A robot's moving link bolts to this piece, which also guides the robot's cables through the joint and brings the output angle to the rear. Distances run back from its seat on the output gear.
- Gear: 52 mm pilot 1.5 mm deep, four M3 button screws on 62 mm from 0°, a 2 mm dowel standing 1.5 mm proud at radius 31 mm, 22.5°.
- Link: flat face, centred on 70 mm, sixteen M3 screws on 62 mm from 11.25°.
- Passage for an 11 mm cable bundle.
- Runs inside a shaft turning at 2,000 rpm, whose bore is 24 mm or more to 45 mm and 21 mm from 46.5 to 67 mm.
- Rotary seal on 18 mm, from 13.5 to 17.5 mm.
- Encoder hub: centred on 15 mm, M16 × 0.75, stopping at 60 mm.
- Bearing 15 × 21 × 4 from 79.4 to 83.4 mm.
- 182 N m through the flange; 1,500 a year.

A joint between flange and tube could slip and falsify the angle, so both are turned from one bar of 7075.

The bore is 13 mm, with an R4 mouth that spares the cables. Going back, the tube steps down so that every ring slides on from the rear: a 21 mm collar that stops the seal, the 18 mm seal seat, a 17 mm tube, the M16 thread and a 15 mm tail. Within the 21 mm shaft bore the 17 mm tube has 2 mm of air all round. Its thinnest wall, 0.95 mm, is at the thread's run-out; in service the tube carries only seal and bearing drag, as the 182 N m goes straight from gear to link.

The flange is 3.8 mm thick. Counterbores 2 mm deep sink the button heads below the link's face and leave 1.8 mm beneath them. A 1.4 mm spigot centres the piece in the gear with 0.01 mm of play.

CAD program (CadQuery, mm):

```python
"""Output flange. The output face, in one piece with the tube that leads cables through and takes the output angle to the rear.

Names that end in _Z are levels above the joint's rear face, 84.5 mm behind the seat on the gear. The finished piece has that seat at z = 0 and the link's side up.
"""

import math
import cadquery as cq


def polar(r, angle):
    return r * math.cos(math.radians(angle)), r * math.sin(math.radians(angle))


def circle(d, count, first=0):
    """Evenly spaced places on a bolt circle."""
    return [polar(d / 2, first + 360 * k / count) for k in range(count)]


OUTPUT_D = 70
BORE_D = 13
MOUTH_R = 4
COVER_H, HOUSING_H, PLATE_H, BRIM_H, RING_H, NECK_H, SPLINE_H, FLANGE_H = 10.5, 42, 3.5, 3, 17, 1, 7.5, 3.8
HOUSING_Z = COVER_H
PLATE_Z = HOUSING_Z + HOUSING_H
BRIM_Z = PLATE_Z + PLATE_H
RING_Z = BRIM_Z + BRIM_H
FACE_Z = RING_Z + RING_H
SPLINE_Z = FACE_Z + NECK_H
FLANGE_Z = SPLINE_Z + SPLINE_H
TOP_Z = FLANGE_Z + FLANGE_H
EDGE = 0.4
LEAD = 0.3
PILOT = 0.01
BEARING_FIT = 0.01
CLEAR = {2.5: 2.9, 3: 3.4}
DOWEL_SLIP_D = 2.03
DOWEL_DRILL_D = 1.85
OUTPUT_PCD = 62
OUTPUT_HOLE_D = 3.2
OUTPUT_HOLES = circle(OUTPUT_PCD, 16, 360 / 32)
FLANGE_SCREWS, FLANGE_CBORE_D, FLANGE_CBORE_H = circle(OUTPUT_PCD, 4), 6, 2
OUTPUT_DOWEL = [polar(OUTPUT_PCD / 2, 22.5)]
FLANGE_DOWEL_DEPTH = 1.7
FLANGE_PILOT_D = 52
FLANGE_SPIGOT_H = 1.4
BEARING_H = 7
FRONT_Z, CARRIER_Z = BRIM_Z + 2, HOUSING_Z + 11
SHAFT_SEAL_Z = FRONT_Z + BEARING_H + 2
SHAFT_Z = CARRIER_Z - 4
RELIEF_W, RELIEF_H = 1.3, 0.55  # thread run-outs
TUBE_D, TUBE_THREAD_D, TUBE_END_Z, TUBE_SEAT_D, TUBE_COLLAR_D = 17, 16, 0.5, 18, 21
TUBE_SEAL_Z, TUBE_SEAL_H, TUBE_SHOULDER_Z, TUBE_THREAD_Z = SHAFT_SEAL_Z, 4, CARRIER_Z + 3, SHAFT_Z + 1.4
TAIL_BORE_D = 15
TUBE_TAIL_D = TAIL_BORE_D + BEARING_FIT
TUBE_RELIEF_D = TUBE_THREAD_D - 2 * RELIEF_H
FLANGE = [
    (BORE_D, TUBE_END_Z, 0.2), (TUBE_TAIL_D, TUBE_END_Z, LEAD), (TUBE_TAIL_D, TUBE_THREAD_Z - RELIEF_H), (TUBE_THREAD_D, TUBE_THREAD_Z),
    (TUBE_THREAD_D, TUBE_SHOULDER_Z - RELIEF_W), (TUBE_RELIEF_D, TUBE_SHOULDER_Z - RELIEF_W), (TUBE_RELIEF_D, TUBE_SHOULDER_Z), (TUBE_D, TUBE_SHOULDER_Z),
    (TUBE_D, TUBE_SEAL_Z - 2), (TUBE_SEAT_D, TUBE_SEAL_Z - 0.5), (TUBE_SEAT_D, TUBE_SEAL_Z + TUBE_SEAL_H), (TUBE_COLLAR_D, TUBE_SEAL_Z + TUBE_SEAL_H, LEAD),
    (TUBE_COLLAR_D, FLANGE_Z - FLANGE_SPIGOT_H, -1), (FLANGE_PILOT_D - PILOT, FLANGE_Z - FLANGE_SPIGOT_H, 0.15), (FLANGE_PILOT_D - PILOT, FLANGE_Z),
    (OUTPUT_D, FLANGE_Z, EDGE), (OUTPUT_D, TOP_Z, EDGE), (BORE_D, TOP_Z, -MOUTH_R)]


def section(outline, zero=0):
    """The half section of a turned piece whose origin lies at the level zero."""
    points = [(d / 2, z - zero) for d, z, *_ in outline]
    half = cq.Sketch().polygon(points + points[:1])
    for d, z, size in (corner for corner in outline if len(corner) == 3):
        half.reset().vertices(cq.selectors.NearestToPointSelector((d / 2, z - zero, 0)))
        half = half.chamfer(size) if size > 0 else half.fillet(-size)
    return half.reset()


flange = (
    cq.Workplane("XZ")
    .placeSketch(section(FLANGE, FLANGE_Z))
    .revolve(360, (0, 0, 0), (0, 1, 0))
)

flange = (
    flange.copyWorkplane(cq.Workplane("XY", origin=(0, 0, FLANGE_H)))
    .pushPoints(OUTPUT_HOLES)
    .hole(OUTPUT_HOLE_D)
    .pushPoints(FLANGE_SCREWS)
    .cboreHole(CLEAR[3], FLANGE_CBORE_D, FLANGE_CBORE_H)
)

# Blind dowel holes, drilled half a millimetre deeper.
flange = (
    flange.copyWorkplane(cq.Workplane("XY"))
    .pushPoints(OUTPUT_DOWEL)
    .circle(DOWEL_SLIP_D / 2)
    .cutBlind(FLANGE_DOWEL_DEPTH)
    .pushPoints(OUTPUT_DOWEL)
    .circle(DOWEL_DRILL_D / 2)
    .cutBlind(FLANGE_DOWEL_DEPTH + 0.5)
)

result = flange
```
